- A belt guard is pushed over a motor's shaft toward a vertical wall. For this its rear sheet has a slot, 74 mm high, open at the wall. This part closes the slot between wall and shaft.
- Datum: the shaft's axis, level with the slot's middle and 240 mm from the wall.
- A pulley hub of 68 mm diameter turns in the slot. Tensioning the belts moves it up to 20 mm away from the wall.
- The motor's end stands 23 mm behind the rear sheet, and its body comes no nearer to the wall than 80 mm.
- The guard must come off and go back without disturbing this part.
- Chips and oil mist; no load but a hand's push.
- Needed: 60 a year.

Since the guard slides on and off, the piece that closes its slot belongs to the wall. It is an angle of 2 mm DC01, cut by laser and folded once, with two studs welded to its leg.

The leg is 110 mm high and overlaps the 74 mm slot by 18 mm above and below. It stands 1 mm behind the guard's sheet, so the guard slides past without rubbing. It reaches 203 mm from the wall and ends 37 mm short of the shaft's axis, which leaves 3 mm to the hub, but only level with the axis. The edge is straight and the hub round, so a 15 mm ball still passes at the slot's upper and lower edges. Tensioning widens the 3 mm to as much as 23 mm. Either opening lets a finger through to the turning pulley, so the leg alone doesn't keep the slot closed. Packing under the foot would follow the motor, but leave the openings at the slot's edges. The leg therefore carries a sliding plate on its motor side, 160 mm long and 110 mm high, of the same sheet, with a half-round of 37 mm radius cut into its end. Two M6 studs, 12 mm long and welded to the leg 120 mm from the wall and 60 mm apart, clamp it with nuts and washers through two lengthwise slots, whose centres run from 82 to 142 mm behind the plate's tips. The tips can thus stand 202 to 262 mm from the wall, and tensioning takes the shaft's axis from 240 to 260 mm. The studs end 15 mm behind the guard's sheet, 8 mm short of the motor's end. Set after each tensioning, the plate leaves 3 mm all round the hub's wall side; left unset, it leaves up to 23 mm. The plate is a piece of its own, asked of the belt guard's designer in these sizes; the model below is the strip with its studs. Without the plate a finger still reaches the pulley, so the machine mustn't run before it is fitted. On the hub's far side the guard's own slot, which ends 297 mm from the wall, leaves 23 mm before tensioning and 3 mm after the full 20 mm. Neither strip nor plate covers that, so the guard has to close it before the machine runs, too. To slide the motor inward by more than 3 mm, the plate has to be pushed back toward the wall first. To bring the shaft's axis nearer to the wall than 237 mm, the strip has to come off too.

The foot is 26 mm wide and turned toward the motor, where the wall is free. Two M6 screws, 80 mm apart, hold it.

The part in CadQuery (millimetres):

```python
"""Belt guard strip. Closes the slot by which the guard passes over the motor's shaft.

The origin lies on the wall, level with the shaft's axis, in the leg's face toward the guard's sheet.
z leads away from the wall, so the shaft's axis is at z = 240; x leads toward the motor, and y is vertical.
"""

import cadquery as cq

SHEET = 2
BED_REAR = 500
MOTOR_Y = 740
GUARD_SLOT = 74
GUARD_STRIP = 110

STUD = (6, 12)  # M6, and its length
STUD_SPOTS = [(-30, 120), (30, 120)]  # from the shaft's level, and from the wall
CLEARANCE = {5: 5.5, 6: 6.6, 8: 9, 10: 11, 12: 13.5, 16: 17.5, 20: 22, 24: 26}

STRIP_HOLES = [(15, -(GUARD_STRIP - 30) / 2), (15, (GUARD_STRIP - 30) / 2)]

height = MOTOR_Y - GUARD_SLOT / 2 - BED_REAR

foot_end = SHEET + 24

# A foot on z = 0, folded outward from the sheet wall
strip = (
    cq.Workplane("XZ")
    .moveTo(foot_end, 0)
    .lineTo(2 * SHEET, 0)
    .tangentArcPoint((0, 2 * SHEET), relative=False)
    .lineTo(0, height)
    .lineTo(SHEET, height)
    .lineTo(SHEET, 2 * SHEET)
    .tangentArcPoint((2 * SHEET, SHEET), relative=False)
    .lineTo(foot_end, SHEET)
    .close()
    .extrude(GUARD_STRIP / 2, both=True)
)

holes = cq.Workplane("XY").pushPoints(STRIP_HOLES).circle(CLEARANCE[6] / 2).extrude(SHEET)

# Welded to the leg, they clamp the sliding plate, which is a piece of its own
studs = cq.Workplane("YZ", origin=(SHEET, 0, 0)).pushPoints(STUD_SPOTS).circle(STUD[0] / 2).extrude(STUD[1])

result = strip.cut(holes).union(studs)
```
